The pistons of a two-speed motor push on this plate; its slope sets their stroke. It must rock between 17° and 10.5°. We build 1,500 motors a year.

Datum: the housing's flat floor at the shaft axis, z up towards the pistons.
- The plate rocks on two 22 mm balls, half sunk in the floor at (±53, −23).
- A 31 mm tilt piston lifts it at (0, 61.5) with up to 25.7 kN.
- At 17° the slope falls towards +y. Nine shoes with 33 mm soles slide on a plane 18 mm below a point at z = 50, measured square to it. They reach 71 mm from the axis and press down with 97 kN.
- A ball guide dips up to 6.3 mm through that plane, within about 30 mm of its middle.
- The shaft is 52 mm thick up to z = 19 and 43 mm above.
- The room is at least 144 mm across about the shaft axis, and a cut of 148 mm, centred at y = −5, widens it towards −y.

The shoes slide on it and the balls and tilt piston press points into it, so the plate is case-hardening steel 16MnCr5, hardened and ground. It is turned from bar as a ring of 142 mm with a 58 mm bore, then milled on an angle plate.

The outside just covers the shoes' path. The underside has two flats that meet on the line through the balls' centres, at 6.5°. One rests on the floor at 17°, the other at 10.5°, so the floor itself is the stop for both speeds. When the plate rocks, its high rim swings outwards to y = −76.7 and clears the wall by 2.3 mm.

Half-round sockets take the balls where the plate is 38 mm thick. Over the tilt piston it is still 12 mm thick. A recess of 63.5 mm, 8 mm deep and set 2.8 mm downhill, gives the ball guide room.

The part in OpenSCAD (millimetres):

```openscad
/* Swash plate. */

$fn = 96;

FLOOR_Z = 215;
BALL_Z = 265;
SWASH_ANGLE = 17;
SWASH_TILT = 6.5;
SWASH_R = 71;
SWASH_BORE = 58;
SWASH_RECESS = [63.5, 8]; // diameter, depth
SWASH_RECESS_Y = 2.8;
PIVOT_D = 22;
PIVOT_X = 53;
PIVOT_Y = -23;
SOLE_Z = -18;

PIVOT_AT = [for (s = [-1, 1]) [s * PIVOT_X, PIVOT_Y]];

module on_swash_face() {
    translate([0, 0, BALL_Z - FLOOR_Z])
        rotate([-SWASH_ANGLE, 0, 0])
            translate([0, 0, SOLE_Z])
                children();
}

module on_swash_heel() {
    translate([0, PIVOT_Y, 0])
        rotate([-SWASH_TILT, 0, 0])
            children();
}

module above_face() {
    on_swash_face()
        linear_extrude(60)
            square(4 * SWASH_R, center = true);
}

module below_heel() {
    on_swash_heel()
        translate([0, 0, -60])
            linear_extrude(60)
                square(4 * SWASH_R, center = true);
}

// room for the ball guide at both speeds
module recess() {
    recess_d = SWASH_RECESS[0];
    recess_depth = SWASH_RECESS[1];
    on_swash_face()
        translate([0, SWASH_RECESS_Y, -recess_depth])
            cylinder(h = recess_depth + 1, d = recess_d, $fn = 192);
}

module pivots() {
    for (p = PIVOT_AT)
        translate(p)
            sphere(d = PIVOT_D);
}

module swash_plate() {
    difference() {
        linear_extrude(60)
            difference() {
                circle(r = SWASH_R, $fn = 240);
                circle(d = SWASH_BORE, $fn = 192);
            }
        above_face();
        below_heel();
        recess();
        pivots();
    }
}

swash_plate();
```
